We need a cover for each long side of a linear slide, to keep release-agent spray off the guide bars. It fixes to the side faces of two end plates, each 20 mm thick and 670 mm apart over their outsides. Measure outwards from those faces and upwards from the plates' feet. Each plate has M4 threads 7 mm from its outer end, at heights 14 and 78 mm.

Between the end plates, moving blocks stand out 8 mm at heights 8 to 106 mm. Above them runs a carriage with its underside at 105 mm. Screw heads hang from it down to 97 mm, starting 29.5 mm out. Nothing may touch over the whole travel. The cover carries no load but gets knocked. It must come off without disturbing the slide. Quantity: 400 a year, the same piece for both sides.

A flat sheet would hit the blocks, so the cover steps outwards between the end plates. It is 1.5 mm DC01, laser-cut, bent on the press brake and powder coated; no tool is needed.

The inner face stands 23.5 mm out, 15.5 mm clear of the blocks. The outer face is at 25 mm, 4.5 mm inside the hanging screw heads. The end flanges lie flat on the end plates and take two 4.5 mm holes each.

A long 1.5 mm panel would flex when knocked, so its top edge turns inwards as a 10 mm lip at height 91 mm. The lip also sheds spray. It stays 7 mm from the blocks and 14 mm under the carriage, and it stops short of the end bends so that the folds do not collide. The hole pattern is symmetric, so one piece turned end for end fits the other side.

CAD program (FreeCAD, mm):

```python
"""Side cover.

X counts outwards from the end plates' side faces, Y from midway between the plates, and Z from 80 mm below their feet.
"""

import math
import FreeCAD as App
import Part
from FreeCAD import Vector

RIGHT = Vector(1, 0, 0)
BACK = Vector(0, 1, 0)
UP = Vector(0, 0, 1)
CLEAR = {3: 3.4, 4: 4.5, 5: 5.5, 6: 6.6, 8: 9, 10: 11}
SHEET, BEND_R = 1.5, 1.5


def polar(centre, radius, angle):
    return (centre[0] + radius * math.cos(math.radians(angle)), centre[1] + radius * math.sin(math.radians(angle)))


def heading(a, b):
    return math.degrees(math.atan2(b[1] - a[1], b[0] - a[0]))


def grid(us, vs):
    return [(u, v) for u in us for v in vs]


def at_x(x, points):
    return [(x, y, z) for y, z in points]


SLIDE_FRONT, SLIDE_REAR, SLIDE_HALF = -240, 430, 172
SLIDE_MID = (SLIDE_FRONT + SLIDE_REAR) / 2
SIDE_COVER_X, SIDE_COVER_Z, SIDE_COVER_STEP, SIDE_COVER_LIP = 197, (81, 171), 17, 10
SIDE_SCREW_INSET, SIDE_SCREW_ZS = 7, (94, 158)


def outline(points):
    """A face through (u, v) corners; a third number rounds that corner."""
    corners = [Vector(p[0], p[1], 0) for p in points]
    bends = []
    for i, p in enumerate(points):
        corner = corners[i]
        if len(p) < 3:
            bends.append([corner])
            continue
        r = p[2]
        before = (corners[i - 1] - corner).normalize()
        after = (corners[(i + 1) % len(corners)] - corner).normalize()
        half = before.getAngle(after) / 2
        start = corner + before * (r / math.tan(half))
        middle = corner + (before + after).normalize() * (r / math.sin(half) - r)
        finish = corner + after * (r / math.tan(half))
        bends.append([start, middle, finish])
    edges = []
    for a, b in zip(bends, bends[1:] + bends[:1]):
        if len(a) == 3:
            edges.append(Part.Arc(*a).toShape())
        edges.append(Part.LineSegment(a[-1], b[0]).toShape())
    return Part.Face(Part.Wire(edges))


def folded(points, t=SHEET, r=BEND_R):
    """The section of a bent sheet: one skin runs through the points, and the metal lies to its left."""
    ways = [heading(a, b) for a, b in zip(points, points[1:])]
    near, far = [points[0]], [polar(points[0], t, ways[0] + 90)]
    for p, a, b in zip(points[1:], ways, ways[1:]):
        turn = (b - a + 180) % 360 - 180
        near.append((*p, r + t if turn > 0 else r))
        far.append((*polar(p, t / math.cos(math.radians(turn / 2)), a + turn / 2 + 90), r if turn > 0 else r + t))
    return outline(near + [points[-1], polar(points[-1], t, ways[-1] + 90)] + far[::-1])


def from_side(face, y0, y1):
    """Extrudes a sketch in X and Z from y0 to y1."""
    face.Placement = App.Placement(BACK * y0, App.Rotation(RIGHT, 90))
    return face.extrude(BACK * (y1 - y0))


def from_top(face, z0, z1):
    """Extrudes a sketch in X and Y from z0 to z1."""
    return face.translated(UP * z0).extrude(UP * (z1 - z0))


def drill(way, points, d, depth):
    """Holes whose mouths look the given way."""
    return [Part.makeCylinder(d / 2, depth, Vector(*p), way * -1) for p in points]


LIP_HALF, LIP_BEND_Z = SLIDE_REAR - SLIDE_MID - SIDE_COVER_STEP - 2 * SHEET - BEND_R, SIDE_COVER_Z[1] - SHEET - BEND_R

end, out = SLIDE_REAR - SLIDE_MID, SIDE_COVER_X - SLIDE_HALF - SHEET
step, top = end - SIDE_COVER_STEP - SHEET, SIDE_COVER_Z[1]
cover = from_top(folded([(0, end), (0, step), (out, step), (out, -step), (0, -step), (0, -end)]), SIDE_COVER_Z[0], LIP_BEND_Z)
lip = from_side(folded([(out + SHEET, SIDE_COVER_Z[0]), (out + SHEET, top), (out + SHEET - SIDE_COVER_LIP, top)]), -LIP_HALF, LIP_HALF)
cover = cover.fuse(lip).removeSplitter()
cover = cover.cut(drill(RIGHT, at_x(SHEET, grid((SIDE_SCREW_INSET - end, end - SIDE_SCREW_INSET), SIDE_SCREW_ZS)), CLEAR[4], SHEET))

result = cover
Part.show(result)
```
